The hydraulic cylinder of a demolition jaw pushes on a 50 mm pin at the jaw's heel with 353 kN. The jaw is a 50 mm plate of wear steel, rounded to 52 mm radius about that pin, and the pin sits 93 mm toward the tip and 268 mm outward from the jaw's pivot.

Two flanged steel bushes are pressed in, one from each side. Each is 62 mm outside and 31 mm long under a flange 76 across and 7 thick. The cylinder's fork has its inner faces 40 mm from the jaw's mid-plane; the bush flanges should have 1 mm of play to them.

Design the piece welded to the jaw's face that gives the bush room and seats its flange. The jaw's arm behind the pin is free for it. Concrete rubs past. This hand is needed twice per tool, 400 a year.

Half the jaw is 25 mm thick and the bush is 31 long, so without added thickness the two bushes would collide in the middle. The fork and its play put the flange's seat 32 mm from the mid-plane, 7 above the jaw's face.

I use a 12 mm plate with a spot face 77 mm across and 5 deep. The flange then lies sunk, with only 2 mm standing out, and 3 mm stays between pad and fork. The bushes press on their seats with 353 000/(2 x 31 x 62) = 92 MPa.

Round the pin the pad has a radius of 48 mm: 17 mm of steel round the bore, and a 4 mm ledge on the jaw for the weld. A tail runs down the jaw's arm, held in its middle by a 28 mm plug weld left 2 mm low. Its hole is cut right through the pad's 12 mm, since a dimple of 2 mm would leave 10 mm of steel between the weld and the jaw. The program draws the hole open, without its weld.

It is wear steel like the jaw, laser-cut and rough-bored, then bored in line and spot-faced after welding.

The part in FreeCAD (millimetres):

```python
"""Heel pad, as welded and bored; its welds are not drawn.

The origin lies at the jaw's pivot, on the jaw's face, 25 from its mid-plane: X toward the tip, Y outward, Z away from the jaw.
"""

from math import sin, tan
import FreeCAD as App
import Part
from FreeCAD import Vector

LEAD_IN = 1
HEEL = (93, 268)  # the cylinder's pin on the closed jaw: toward the tip, outward
BUSH_D = 62
THRUST_D = 76
SPOT = 5
SPOT_PLAY = 1
PAD_T, PAD_R = 12, 48
HEEL_PAD = [(56, 108, 10), (134, 152, 90), (152, 222, 90), (138, 282), HEEL, (52, 262), (83, 166, 50)]
PAD_PLUG, PAD_PLUG_D = (107, 197), 28


def path(corners):
    """The lines and arcs through corners (x, y) or (x, y, radius)."""
    points, runs = [Vector(c[0], c[1], 0) for c in corners], []
    for k, (corner, p) in enumerate(zip(corners, points)):
        if len(corner) < 3:
            runs.append([p])
            continue
        back = (points[k - 1] - p).normalize()
        ahead = (points[(k + 1) % len(points)] - p).normalize()
        half = back.getAngle(ahead) / 2
        reach = corner[2] / tan(half)
        middle = (back + ahead).normalize() * (corner[2] * (1 / sin(half) - 1))
        runs.append([p + back * reach, p + middle, p + ahead * reach])
    edges = []
    for run, following in zip(runs, runs[1:] + runs[:1]):
        if len(run) == 3:
            edges.append(Part.Arc(*run).toShape())
        if (following[0] - run[-1]).Length > 1e-6:
            edges.append(Part.LineSegment(run[-1], following[0]).toShape())
    return edges


def outline(corners):
    """The face inside the corners."""
    return Part.Face(Part.Wire(path(corners)))


def bush_seat(d, depth, thrust_d, spot):
    """The room of a flanged bush, from z = 0 down: a spot face, and a bore with a lead-in."""
    spot_d = thrust_d + SPOT_PLAY
    spot_face = Part.makeCylinder(spot_d / 2, spot, Vector(0, 0, -spot))
    lead_in = Part.makeCone(d / 2, d / 2 + LEAD_IN, LEAD_IN, Vector(0, 0, -spot - LEAD_IN))
    bore = Part.makeCylinder(d / 2, depth - spot - LEAD_IN, Vector(0, 0, -depth))
    return spot_face.multiFuse([lead_in, bore])


def heel_pad_blank():
    blank = outline(HEEL_PAD).extrude(Vector(0, 0, PAD_T))
    return blank.fuse(Part.makeCylinder(PAD_R, PAD_T, Vector(*HEEL, 0))).removeSplitter()


pad = heel_pad_blank()
pad = pad.cut(bush_seat(BUSH_D, PAD_T, THRUST_D, SPOT).translated(Vector(*HEEL, PAD_T)))
# right through, for the plug weld, which fills it to 2 below the face
pad = pad.cut(Part.makeCylinder(PAD_PLUG_D / 2, PAD_T + 2, Vector(*PAD_PLUG, -1)))

result = pad.removeSplitter()
Part.show(result)
```
